- Closes the nose of a 500 g toy car from below, keeps the front arms' hinge pins in their seats, and takes the first blow in a crash.
- Axes: x from the car's middle, y forward, z up from the ground.
- Chassis face at z 23.5, with pilots for three 2.3 x 10 tapping screws at (±13, 82) and (0, 98).
- Above that face the chassis nose is 19 wide and ends at y 102. The walls round the front pin slots reach out to x ±17.4 and forward to y 93.3.
- Hinge pins: 4.4 mm, along y, at x ±13.5 and z 32.5. They lie in chassis slots 4.6 wide and open below, at y 73.0 to 75.8 and 88.7 to 91.5, and turn 15 degrees.
- Each arm presses down with up to 50 N.
- Head-on into a wall at 13 km/h: about 3 J.
- Front tyres at full lock come in to x ±38 at y 111.
- Ground clearance at least 10 mm; foremost point no further than y 145.
- It scrapes over kerbs and gravel. 50,000 a year.

Scraping and crashes decide the material: PA6, which bends and wears where ABS would crack. Plate, ramp and bumper are one moulding, so that no joint lies between bumper and plate. The plate is 2.9 mm thick with its underside at z 18.4. Shallow pockets, 1.8 deep, thin it from below.

Four saddles, 3.2 wide, reach up into the chassis slots and end in round seats of 2.3 mm radius, which carry the pins and let them turn. The screw heads are 1.9 high: in seats as shallow as the pockets they would stand 0.1 proud of the underside and scrape first. So their seats are 2.3 deep, up to z 20.7, which sinks the heads by 0.4 and leaves 2.8 of plate and boss under them.

From y 109 the plate climbs as a ramp, so the nose rides up an edge instead of catching on it. It meets a 3.8 mm bar at z 33, about 86 wide and swept back at its ends, clear of the tyres. Two ribs, 2.3 thick, run forward along the ramp and carry the bumper's push back into the plate. A slotted plate joins the bar to a short upper one, foremost at y 131.

The part in CadQuery (millimetres):

```python
"""Skid plate."""

from math import radians, tan
import cadquery as cq

PIN_DRAFT = 0.6
CLEAR = 2.5
POCKET = 5.0
AXLE_Z = 32.5
FRONT_Y = 83
ARM_X = 13.5
ARM_Z = 23.5
SKID_SCREWS = [(-13, 82), (13, 82), (0, 98)]
NOSE_X = 9.5
ARM_Y = (-7, 5.5)
ARM_PIN = 4.4
ARM_PIN_L = 2.8
SADDLE_W = 3.2
SKID_Z, SKID_TOP, SKID_POCKET, SKID_SEAT = 18.4, 21.3, 1.8, 20.7  # the seats sink the screw heads by 0.4
SKID = [(18.3, 72.2), (17.3, 75.3), (15.6, 75.5), (15.2, 91.6), (13.6, 98), (12.6, 100), (12.6, 103.5), (21, 118), (21.8, 124.2)]
SKID_POCKETS = [[(0.6, 74.6), (6.1, 74.6), (6.1, 87.2), (2.4, 94.3), (0.6, 93.9)],
                [(7.2, 74.6), (13.4, 74.6), (13.4, 77.9), (10.2, 79.1), (8.9, 82), (7.2, 85.2)],
                [(9, 85), (13.4, 86.3), (10.9, 98), (4.1, 98), (3.5, 95.6)],
                [(8.2, 99.6), (10.4, 99.6), (11.6, 104.5), (7.2, 106.2), (5.3, 103.8)],
                [(3.8, 99.4), (7, 99.4), (4.4, 102.7), (3, 100.9)],
                [(4.4, 104.7), (6, 106.7), (2.7, 107.5)]]
SKID_DIAMOND = [(2, 101.7), (3.6, 103.8), (0.7, 108)]
SKID_BEVEL = [(13.3, 104.5), (15.7, 114.3), (22.2, 123.4), (26, 123.4), (26, 104.5)]
SKID_RAMP, GROOVES, GROOVE_PITCH = [(109, SKID_Z), (115, 21), (124.4, 31.3)], 8, 3
BUMPER, BUMPER_Z, BUMPER_D, TOP_BAR, BUMPER_SLOTS, SLOT_PITCH = [(20, 125), (32, 124.3), (41, 121.8)], 33, 3.8, (19, 129.6, 40), 5, 5.6
BUMPER_LINK = (24.3, 27.4)
BUMPER_RAIL = [(16.5, 123.9), (32, 123.2), (40, 121.2), (40.6, 123.3), (33, 127.3), (25, 128.4), (22, 128.1), (16.5, 128.1)]


def whole(half):
    return [*half, *[(-p[0], *p[1:]) for p in reversed(half)]]


def rect(x0, x1, y0, y1):
    return [(x0, y0), (x1, y0), (x1, y1), (x0, y1)]


def pad(points, z0, z1, draft=PIN_DRAFT):
    """Extrudes from z0 to z1. The section is true at z0, and narrows by the draft on its way."""
    inward = abs(z1 - z0) * tan(radians(draft))
    start = cq.Wire.makePolygon([cq.Vector(x, y, z0) for x, y in points], close=True)
    end = start.offset2D(-inward, "intersection")[0].moved(cq.Location((0, 0, z1 - z0)))
    return cq.Workplane(obj=cq.Solid.makeLoft([start, end], True))


def across(points, x):
    """Extrudes an outline of (y, z) from -x to x."""
    return cq.Workplane("YZ").polyline(points).close().extrude(x, both=True)


def hole(spots, z0, z1, d):
    return cq.Workplane(origin=(0, 0, z0)).pushPoints(spots).circle(d / 2).extrude(z1 - z0)


def tubes(path, d):
    """Round bars along straight runs, with a ball at each corner and end."""
    bar = cq.Workplane(origin=path[0]).sphere(d / 2 + 0.06)
    for a, b in zip(path, path[1:]):
        way = cq.Vector(*b) - cq.Vector(*a)
        bar = bar.union(cq.Solid.makeCylinder(d / 2, way.Length - 0.5, cq.Vector(*a) + way.normalized() * 0.25, way))
        bar = bar.union(cq.Workplane(origin=b).sphere(d / 2 + 0.06))
    return bar


def raised(line, by):
    return [(y, z + by) for y, z in line]


def under(line, floor=-20):
    return [*line, (line[-1][0], floor), (line[0][0], floor)]


BELLY = [(60, SKID_Z), *SKID_RAMP, (SKID_RAMP[-1][0] + 2, SKID_RAMP[-1][1] + 1)]
ARM_PIN_Y = [(FRONT_Y + ARM_Y[0] - ARM_PIN_L - 0.2, FRONT_Y + ARM_Y[0] - 0.2), (FRONT_Y + ARM_Y[1] + 0.2, FRONT_Y + ARM_Y[1] + ARM_PIN_L + 0.2)]


def arm_seats(y0, y1):
    """Round seats for the arms' pins, shared by chassis and skid plate."""
    spots = [(ARM_X, AXLE_Z), (-ARM_X, AXLE_Z)]
    return cq.Workplane("XZ", origin=(0, y1, 0)).pushPoints(spots).circle((ARM_PIN + 0.2) / 2).extrude(y1 - y0)


thick, (bar_x, bar_y, bar_z) = SKID_TOP - SKID_Z, TOP_BAR
grooves_x = [(k - (GROOVES - 1) / 2) * GROOVE_PITCH for k in range(GROOVES)]

bevel = cq.Workplane().polyline(SKID_BEVEL).close().extrude(50)
grooves = bevel.union(bevel.mirror("YZ"))  # the ramp's edges are stepped
for x in grooves_x:
    y0, y1 = 111.5 - abs(x) * 0.3, SKID[-1][1] - 2.6
    grooves = grooves.union(cq.Workplane(origin=(x, (y0 + y1) / 2, 0)).slot2D(y1 - y0 + 1.7, 1.7, 90).extrude(50))
grooves = grooves.intersect(across(under(raised(BELLY, 1.3)), 30))

# carries the bumper, with its mirror image
rib = pad(rect(NOSE_X + 0.4, NOSE_X + 2.7, ARM_PIN_Y[1][1] + 2.2, SKID[-1][1] - 4), SKID_TOP - 0.3, BUMPER_Z)
rib = rib.intersect(across([*raised(BELLY[:-1], thick - 0.3), (SKID[-1][1] - 5, 29.5), (103, 28), (60, 24.5)], 30))

skid = (
    cq.Workplane(origin=(0, 0, SKID_Z))
    .polyline(whole(SKID)).close()
    .extrude(BUMPER_Z + 2 - SKID_Z)
    .union(hole(SKID_SCREWS[:2], SKID_Z, SKID_TOP, 7.8))
    .intersect(across([*BELLY, *reversed(raised(BELLY, thick))], 30))
)
for p in [*SKID_POCKETS, *[[(-x, y) for x, y in p] for p in SKID_POCKETS], whole(SKID_DIAMOND)]:
    skid = skid.cut(cq.Workplane(origin=(0, 0, SKID_Z - 0.1)).polyline(p).close().extrude(SKID_POCKET + 0.1))
skid = skid.cut(grooves)
skid = skid.cut(
    cq.Workplane(origin=(0, 0, SKID_Z))
    .pushPoints([(x, SKID[-1][1] - 2.5) for x in grooves_x])
    .rect(1.8, 2.2)
    .extrude(BUMPER_Z + 4 - SKID_Z)
)

# saddles that hold the arms' pins up in their seats, and the screw bosses
for y0, y1 in ARM_PIN_Y:
    saddle = pad(rect(ARM_X - SADDLE_W / 2, ARM_X + SADDLE_W / 2, y0 + 0.1, y1 - 0.1), SKID_TOP - 0.5, AXLE_Z - 1.8)
    skid = skid.union(saddle).union(saddle.mirror("YZ"))
skid = skid.cut(arm_seats(ARM_PIN_Y[0][0], ARM_PIN_Y[0][1] + 0.6))
skid = skid.cut(arm_seats(ARM_PIN_Y[1][0] - 0.6, ARM_PIN_Y[1][1]))
skid = skid.union(rib).union(rib.mirror("YZ"))
boss_h = ARM_Z - SKID_TOP + 0.5
for x, y in SKID_SCREWS:
    skid = skid.union(cq.Workplane(obj=cq.Solid.makeCone(3, 3 - boss_h * tan(radians(PIN_DRAFT)), boss_h, cq.Vector(x, y, SKID_TOP - 0.5))))
skid = skid.cut(hole(SKID_SCREWS, SKID_Z, SKID_SEAT, POCKET))
skid = skid.cut(hole(SKID_SCREWS, SKID_Z, ARM_Z, CLEAR))

# bumper: a swept bar with a rail on it, and a slotted plate up to a short bar above them
skid = skid.union(tubes([(x, y, BUMPER_Z) for x, y in whole(BUMPER[::-1])], BUMPER_D))
rail = pad(BUMPER_RAIL, BUMPER_Z, BUMPER_Z + 3.2, 2)
skid = skid.union(rail).union(rail.mirror("YZ"))
link_y = BUMPER[0][1]
link = (  # links from the bar up to the rail's edge
    cq.Workplane("YZ", origin=(BUMPER_LINK[0], 0, 0))
    .polyline([(link_y, BUMPER_Z - 1.4), (link_y + 1.6, BUMPER_Z - 1.4), (link_y + 2.9, BUMPER_Z + 0.1), (link_y, BUMPER_Z + 0.1)]).close()
    .extrude(BUMPER_LINK[1] - BUMPER_LINK[0])
)
skid = skid.union(link).union(link.mirror("YZ"))
foot = BUMPER[0][1] + 0.7
skid = skid.union(across([(foot - 1.1, BUMPER_Z + 0.6), (foot + 1, BUMPER_Z - 0.1), (bar_y + 0.4, bar_z - 0.8), (bar_y - 1.4, bar_z + 0.1)], bar_x - 2))
for k in range(BUMPER_SLOTS):
    x = (k - (BUMPER_SLOTS - 1) / 2) * SLOT_PITCH
    skid = skid.cut(pad(rect(x - 1.2, x + 1.2, bar_y - 2.6, bar_y - 1.4), BUMPER_Z, bar_z + 1))
skid = skid.union(tubes(whole([TOP_BAR]), 2.6))

result = skid
```
